- Guides the upper end of a lift's ball screw sideways. The lower end, about 400 mm below, takes all the thrust.
- Datum: screw axis; z from the shoulder under the upper journal.
- The journal carries a 6000 bearing, 26 mm across, from z 0 to 8. The bearing is pressed onto the screw and must be free to move endwise.
- A retaining plate, 36 mm square with four 3.4 mm holes on a 27 mm square and a 24 mm bore, closes the seat from below.
- The aluminium frame's upright face is 25 mm behind the axis, with M5 threads at x ±22.5, z 6.7. The screw is lined up with the lift's rails at assembly, so the part must allow 0.5 mm of sideways shift.
- The carriage passes 21 mm in front of the axis; the ball nut rises to z -18. The carriage's guide blocks pass on both sides, from x ±31 outward.
- 3,600 rpm, 15 to 35 °C.
- One per robot, 200 a year.

The steel screw and the aluminium frame grow by different amounts: 400 mm x 12e-6 x 20 K = 0.1 mm over the temperature range. A bearing held endwise at both ends would be loaded by that. I therefore make the 26 mm seat 8.6 mm deep for the 8 mm bearing, which leaves 0.3 mm of float each way.

The part is a block of 58 x 43 x 14 mm, milled from 6061 plate, with the seat bored from below to 26 H7, so that the bearing slides in it. A 22 mm hole above the seat leaves a ledge for the outer ring and clears the journal's end.

Two M5 screws hold it to the frame through 6 mm holes, which gives the 0.5 mm for lining up. Their heads sink 22 mm into 10 mm pockets, so nothing stands out toward the carriage. It passes 3 mm in front of the block, and its guide blocks pass 2 mm beside it, or 1.5 mm after a full shift.

The same holes let the block slip 0.5 mm up or down, which is more than the bearing's float. With the retaining plate on, the block must therefore be tightened midway between the two heights at which it meets the bearing.

Four M3 threads in the underside take the retaining plate.

The model, in FreeCAD:

```python
"""Screw steady. Here z counts from the block's underside, 0.3 below the shoulder that the brief counts from."""

import FreeCAD as App
import Part
from FreeCAD import Vector

PITCH = {2.5: 0.45, 3: 0.5, 4: 0.7, 5: 0.8, 6: 1.0, 8: 1.25}
BREAK = 0.3  # lead-in at the seat's mouth
B6000 = (10, 15.1, 26, 8)
WEB_Y = 76
SCREW_Y = 51
BRACKET_W = 58
BRACKET_FRONT = 18
BRACKET_BOLT_X = 22.5
BRACKET_GRIP = 21
STEADY_H = 14
CAP_PITCH = 27
FLOAT = 0.3  # the upper bearing floats this much each way
ALIGN_HOLE = 6
ALIGN_HEAD = 10
UP = Vector(0, 0, 1)
BACK = Vector(0, 1, 0)


def corners(w, h, at=(0, 0)):
    return [(at[0] + u * w / 2, at[1] + v * h / 2) for u in (-1, 1) for v in (-1, 1)]


def level(points, z):
    """Places in plan, at a height."""
    return [Vector(x, y, z) for x, y in points]


def disc(d, z0, z1):
    return Part.makeCylinder(d / 2, z1 - z0, Vector(0, 0, z0))


def drill(shape, points, way, d, depth):
    return shape.cut([Part.makeCylinder(d / 2, depth, p, way) for p in points])


def tap(shape, points, way, m, depth):
    """A blind thread; the core drill goes three pitches further."""
    shape = drill(shape, points, way, m, depth)
    return drill(shape, points, way, m - PITCH[m], depth + 3 * PITCH[m])


def lead_in(d, z, way):
    """Chamfer at the mouth of a bore on the axis."""
    return Part.makeCone(d / 2 + BREAK, d / 2, BREAK, Vector(0, 0, z), way)


def screw_bracket(height):
    """Block that stands out from the frame's upright face round the ball screw."""
    back = WEB_Y - SCREW_Y
    bracket = Part.makeBox(BRACKET_W, BRACKET_FRONT + back, height,
                           Vector(-BRACKET_W / 2, -BRACKET_FRONT, 0))
    bolts = [Vector(s * BRACKET_BOLT_X, -BRACKET_FRONT, height / 2) for s in (-1, 1)]
    bracket = drill(bracket, bolts, BACK, ALIGN_HOLE, BRACKET_FRONT + back)
    return drill(bracket, bolts, BACK, ALIGN_HEAD, BRACKET_FRONT + back - BRACKET_GRIP)


def make_screw_steady():
    steady = screw_bracket(STEADY_H)
    steady = steady.cut(disc(B6000[2] - 4, 0, STEADY_H))
    steady = steady.cut(disc(B6000[2], 0, B6000[3] + 2 * FLOAT))
    steady = steady.cut(lead_in(B6000[2], 0, UP))
    steady = tap(steady, level(corners(CAP_PITCH, CAP_PITCH), 0), UP, 3, 8)
    return steady.removeSplitter()


result = make_screw_steady()
Part.show(result)
```
